Fixed to a servo's horn, this piece swings through about 128° and drives the two links of a robot gripper with up to 1.6 N m. Heights count from the horn's face: the horn is 20.5 mm across, with a boss 8 mm wide and 1.9 high and eight M2 threads on a 16 mm circle; round it lies a plate 0.75 mm high with a 22.6 mm opening, and bolt heads on that plate reach 2.05 mm. The links pivot on M3 screws 16 mm either side of the axis, where bush and screw head need 5.45 mm above this piece, and finger carriages pass at 12.75 mm. When the fingers shut, the screw heads at the links' far ends come within 9.3 mm of the axis, and reach down to 5.15 mm. It runs in a dry room; 100 are needed a year.

Three levels and a true centre bore rule out plain sheet, so the crank is milled from 6061-T6, horn side first, and anodised.

A round hub of 21.8 mm dips into the plate's opening. The arms begin 2.6 mm up, which clears the bolt heads by 0.55 mm. They are 2.2 mm thick, with 7 mm bosses at the pivots that rise to 6.8 mm. Bush and screw head then end at 12.25 mm, 0.5 mm under the carriages. The bosses also hold the links clear of the arms, and give each M3 thread 4.2 mm of metal. The hub's top, at 4.8 mm, stays 0.35 mm under the screw heads at the links' far ends.

The 8.1 mm bore centres the crank on the horn's boss. Four M2 screws take 1.6 / (4 × 0.008) = 50 N each. Their heads are sunk 2.7 mm, below the top face, with 2.1 mm of metal under them.

The part in FreeCAD (millimetres):

```python
"""Crank."""

import math
import FreeCAD as App
import Part
from FreeCAD import Vector

CLEAR = {2: 2.3, 2.5: 2.8, 3: 3.4, 4: 4.5, 5: 5.5}  # clearance holes
SMALL_PCD, SMALL_BOSS = 16, 8
DIAGONALS = (45, 135, 225, 315)
CRANK_R, CRANK_HUB, CRANK_END, CRANK_BOSS = 16, 21.8, 9, 7
CRANK_STEP, CRANK_T, CRANK_H, CRANK_SINK, CRANK_SINK_D, CRANK_EDGE = 2.6, 4.8, 6.8, 2.7, 4.2, 0.6  # heights over the horn; seats of the horn screws; chamfer toward the front plate
CRANK_PILOT = SMALL_BOSS + 0.1


def polar(r, angles):
    return [(r * math.cos(math.radians(a)), r * math.sin(math.radians(a))) for a in angles]


def pins(z, points, d, height):
    """Cylinders at points of a level: holes or bosses."""
    return [Part.makeCylinder(d / 2, height, Vector(x, y, z)) for x, y in points]


CRANK_PINS = [(-CRANK_R, 0), (CRANK_R, 0)]


def crank_outline(z):
    turn = math.degrees(math.acos((CRANK_HUB - CRANK_END) / 2 / CRANK_R))
    (hx, hy), (ex, ey) = polar(CRANK_HUB / 2, [turn])[0], polar(CRANK_END / 2, [turn])[0]
    tip = CRANK_R + CRANK_END / 2

    def line(a, b):
        return Part.LineSegment(Vector(*a, z), Vector(*b, z)).toShape()

    def arc(a, b, c):
        return Part.Arc(Vector(*a, z), Vector(*b, z), Vector(*c, z)).toShape()

    return Part.Face(Part.Wire([
        line((hx, hy), (CRANK_R + ex, ey)),
        arc((CRANK_R + ex, ey), (tip, 0), (CRANK_R + ex, -ey)),
        line((CRANK_R + ex, -ey), (hx, -hy)),
        arc((hx, -hy), (0, -CRANK_HUB / 2), (-hx, -hy)),
        line((-hx, -hy), (-CRANK_R - ex, -ey)),
        arc((-CRANK_R - ex, -ey), (-tip, 0), (-CRANK_R - ex, ey)),
        line((-CRANK_R - ex, ey), (-hx, hy)),
        arc((-hx, hy), (0, CRANK_HUB / 2), (hx, hy)),
    ]))


crank = Part.makeCylinder(CRANK_HUB / 2, CRANK_STEP)
crank = crank.makeChamfer(CRANK_EDGE, [e for e in crank.Edges if e.CenterOfMass.z < 0.01])
crank = crank.fuse(crank_outline(CRANK_STEP).extrude(Vector(0, 0, CRANK_T - CRANK_STEP)))
crank = crank.fuse(pins(CRANK_T, CRANK_PINS, CRANK_BOSS, CRANK_H - CRANK_T))
crank = crank.cut(pins(0, CRANK_PINS, 3, CRANK_H))
crank = crank.cut(pins(0, [(0, 0)], CRANK_PILOT, CRANK_T))
crank = crank.cut(pins(0, polar(SMALL_PCD / 2, DIAGONALS), CLEAR[2], CRANK_T))
crank = crank.cut(pins(CRANK_T - CRANK_SINK, polar(SMALL_PCD / 2, DIAGONALS), CRANK_SINK_D, CRANK_SINK))

result = crank
Part.show(result)
```
